A drone's spray tank is filled through this neck. The tank is rotomoulded HDPE with a 3 mm wall; it comes with a flat seat, 89 mm across, and a 72 mm hole in its middle. Origin: the middle of the neck's free end; mm.

- The cap has a trapezoidal thread 88 x 6, 30 degrees between flanks, with 0.4 of radial play. Its rim reaches 12.3 below the free end and mustn't touch the tank.
- A foam seal in the cap, 74 inside, presses on the free end.
- A strainer hangs in the neck: basket 67.7 across at its mouth, rim 73, resting on the free end.
- The joint to the tank must be tight for good and stand pesticides.
- Opened dozens of times a day.
- 1,000 a year, without making the tank's mould more complex.

A thread moulded with the tank would need moving parts in its mould. A separate neck avoids them, and if it is HDPE too it can be welded, with no glue or gasket for pesticide to attack. At this volume it is turned from thick tube.

The join is a spin weld. A spigot, 71.8 mm across and as long as the wall is thick, centres the neck in its hole; above it a shoulder 6 mm wide melts into the seat. The driver grips the neck by its own thread. The spigot must spin in its hole, so it has 0.1 mm of play all round; at the hole's full 72 mm it would have none, and would rub there before the shoulder meets the seat.

The thread is 2 mm deep, with wide grooves for a loose, dirt-tolerant fit. The threaded part is 14 mm long. The weld takes about half a millimetre of that, so the cap's rim stays 1.2 mm off the tank.

The bore is 68 mm: the strainer drops in with 0.15 mm of play all round. That leaves a flat end 8 mm wide, which carries the strainer's rim inside and the seal outside it. Turning makes this face flat enough for soft foam.

CAD program (build123d, mm):

```python
"""Filler neck."""

import math
from build123d import *

THREAD_ANGLE = 30
TANK_WALL = 3
NECK_D = 88
NECK_BORE = 68
NECK_PITCH = 6
NECK_DEPTH = 2
NECK_TIP = 3.1
NECK_L = 14
SPIGOT_WALL = 2
SPIGOT_PLAY = 0.1  # all round, so that the spigot can spin in the tank's hole


def tan(degrees):
    return math.tan(math.radians(degrees))


def outline(points, plane=Plane.XY, radius=0):
    with BuildSketch(plane) as sketch:
        Polygon(*points, align=None)
        if radius:
            fillet(sketch.vertices(), radius)
    return sketch.sketch


def spun(points, axis=Axis.Z):
    """A body of revolution: points are (r, z) about Z, (x, r) about X and (r, y) about Y."""
    with BuildPart() as part:
        revolve(outline(points, Plane.XZ if axis == Axis.Z else Plane.XY), axis)
    return part.part


CUT = Mode.SUBTRACT


def thread_turn(root, way, pitch, depth, tip):
    """One turn of a trapezoidal section about z, which widens outward (way 1) or inward (-1) from its tip at the radius root."""
    flank = tip / 2 + depth * tan(THREAD_ANGLE / 2)
    with BuildPart() as turn:
        with BuildLine() as path:
            Helix(pitch, pitch, root)
        sweep(outline([(root, -tip / 2), (root + way * depth, -flank), (root + way * depth, flank), (root, tip / 2)], Plane.XZ), path.line, is_frenet=True)
    return turn.part


def neck_profile(d, bore):
    """Its free end is the origin."""
    r, spigot, foot = d / 2, bore / 2 + SPIGOT_WALL - SPIGOT_PLAY, -NECK_L - TANK_WALL
    return [(bore / 2, 0), (r - 2, 0), (r, -1), (r, NECK_DEPTH - NECK_L), (r - NECK_DEPTH, -NECK_L), (spigot, -NECK_L), (spigot, foot), (bore / 2, foot)]


NECK_GROOVE = -1


def filler_groove(root, way, tip, start, turns):
    turn = thread_turn(root, way, NECK_PITCH, NECK_DEPTH + 0.5, tip)
    return [Pos(0, 0, start - n * NECK_PITCH) * turn for n in range(turns)]


with BuildPart() as part:
    add(spun(neck_profile(NECK_D, NECK_BORE)))
    for turn in filler_groove(NECK_D / 2 - NECK_DEPTH, 1, NECK_TIP, NECK_GROOVE, 4):
        add(turn, mode=CUT)

result = part.part
```
